Under a robotic mower, this hatch closes a small bay and holds the theft alarm's sounder, a disc 28 mm across and 4.5 mm high, which must be heard outside. With the sounder's axis and the lawn as datum, the bay's rim is a rectangle at height 83, from 57 mm ahead to 29 mm behind and 22 mm to each side, with bosses for 2.9 mm screws 50 mm ahead and 22 mm behind; the bay's roof climbs from 88.2 over the sounder's front edge to 93.4 over its rear edge. On the sounder's axis, the roof holds the rubber grommet of the sounder's 3 mm lead, which seals the body above; its flange is 15.2 mm across and 1.6 mm thick. Nothing should hang below 75. Wet clippings and hose jets strike it from below, it carries only the sounder's 4 g, and 60,000 are needed a year.

Sound has to get out and grass must not get in. So the sounder sits over a grille of 37 holes, each only 1.6 mm wide, at a pitch of 3.2 mm. Underneath, a shallow round dish thins the plate there to 1.7 mm, which keeps the holes short and their mould pins stout. If the sounder lay flat on the plate, this would cover its face between the holes and muffle it. So the plate has a recess 0.5 mm deep and 24 mm across under the sounder; that leaves 1.2 mm of plate at the grille, and a rim 2 mm wide to bond on.

The hatch is a 2.5 mm plate as large as the bay's rim, with a raised panel 1 mm proud on its outside. A ring 3 mm high, with a bore of 28.1 mm, centres the sounder for bonding. The sounder's top ends at 87.5, which leaves 0.7 mm under the roof at its front edge and 0.5 mm under the grommet's flange.

Two 3.2 mm holes take the screws, so the alarm comes down with its hatch. That takes slack in its lead, but on the axis only 1.7 mm is free below the grommet, too little to fold a 3 mm lead, and without slack the hatch would pull the grommet out of the roof. So the lead's designer is asked to end the jacket inside the grommet, moulded tight round the cores, and to leave 60 mm of these below it, each at most 1 mm thick. They lie in a loop over the sounder's rear half, where the roof rises to 5.9 mm above it, and let the hatch come down by 58 mm. ASA stands the weather, and everything draws straight out of a two-part injection mould.

CAD program (build123d, mm):

```python
"""Alarm hatch. X runs rearward, Y to the mower's right, Z up from the lawn; the sounder's axis stands at (2, -84)."""

import math
from build123d import *

def rect(x0, x1, y0, y1, r=0):
    """Corners of a rectangle, each with its radius."""
    return [(x0, y0, r), (x1, y0, r), (x1, y1, r), (x0, y1, r)]


THIN = 2.5
DRAFT = 1
CLEAR = {2.9: 3.2, 3.5: 3.9, 4.2: 4.6}
SMALL = 2.9
ALARM_PLAN, ALARM_Z, ALARM_SCREWS, SOUNDER_AT = rect(-55, 31, -106, -62, 5), 83, [(-48, -84), (24, -84)], (2, -84)
SOUNDER_D = 28


def outline(points, inset=0):
    """Sketch of a polygon of (x, y, corner radius), moved inward by inset."""
    corners = [(Vector(p[0], p[1]), p[2] if len(p) > 2 else 0) for p in points]
    if sum(a.cross(b).Z for (a, _), (b, _) in zip(corners, corners[1:] + corners[:1])) < 0:
        corners.reverse()
    bends = []
    for k, (p, r) in enumerate(corners):
        come, go = (p - corners[k - 1][0]).normalized(), (corners[(k + 1) % len(corners)][0] - p).normalized()
        left = (Vector(-come.Y, come.X) + Vector(-go.Y, go.X)).normalized()
        half = math.atan2(come.cross(go).Z, come.dot(go)) / 2
        side = math.copysign(1, half)
        p, r = p + left * (inset / math.cos(half)), r and max(r - side * inset, 0.4)
        reach = r * math.tan(abs(half))
        bends.append((p - come * reach, p + left * (side * r * (1 / math.cos(half) - 1)), p + go * reach))
    edges = []
    for (start, middle, end), (following, _, _) in zip(bends, bends[1:] + bends[:1]):
        if (end - start).length > 1e-6:
            edges.append(Edge.make_three_point_arc(start, middle, end))
        if (following - end).length > 1e-6:
            edges.append(Edge.make_line(end, following))
    return Face(Wire(edges))


def taper(height, draft=DRAFT):
    return abs(height) * math.tan(math.radians(draft))


def prism(points, z0, z1, draft=DRAFT, inset=0, on=Plane.XY):
    """A drafted extrusion: the outline stands at z0 and narrows toward z1."""
    with BuildPart() as body:
        if draft:
            loft([on.offset(z0) * outline(points, inset), on.offset(z1) * outline(points, inset + taper(z1 - z0, draft))], ruled=True)
        else:
            extrude(on.offset(z0) * outline(points, inset), amount=abs(z1 - z0), dir=on.z_dir * math.copysign(1, z1 - z0))
    return body.part


def post(at, d, z0, z1, draft=0, on=Plane.XY):
    """A round post or hole: d across at z0, narrowing toward z1."""
    base = Plane(on.from_local_coords((at[0], at[1], z0)), on.x_dir, on.z_dir * math.copysign(1, z1 - z0))
    if draft:
        return Solid.make_cone(d / 2, d / 2 - taper(z1 - z0, draft), abs(z1 - z0), base)
    return Solid.make_cylinder(d / 2, abs(z1 - z0), base)


def clearances(places, screw, z0, z1, on=Plane.XY):
    return [post(p, CLEAR[screw], z0, z1, 0, on) for p in places]


def join(*solids):
    add(list(solids))


def cut(*solids):
    add(list(solids), mode=Mode.SUBTRACT)


face = ALARM_Z - THIN
grille = [p for p in (Vector(SOUNDER_AT) + Vector(3.2 * i, 3.2 * j) for i in range(-3, 4) for j in range(-3, 4)) if (p - Vector(SOUNDER_AT)).length < 10.5]
with BuildPart() as hatch:
    join(prism(ALARM_PLAN, ALARM_Z, face), prism(rect(-42, 18, -103, -65, 12), face + 1, face - 1, 20), post(SOUNDER_AT, SOUNDER_D + 4, face + 1, ALARM_Z + 3, DRAFT))
    cut(post(SOUNDER_AT, SOUNDER_D + 0.1, ALARM_Z, ALARM_Z + 3))
    cut(post(SOUNDER_AT, SOUNDER_D - 4, ALARM_Z, ALARM_Z - 0.5))  # air under the sounder's face, inside the rim it is bonded on
    cut(post(SOUNDER_AT, 26, face - 1, face + 0.8, 20), *[post(tuple(p), 1.6, face, ALARM_Z) for p in grille], *clearances(ALARM_SCREWS, SMALL, face, ALARM_Z))

result = hatch.part
```
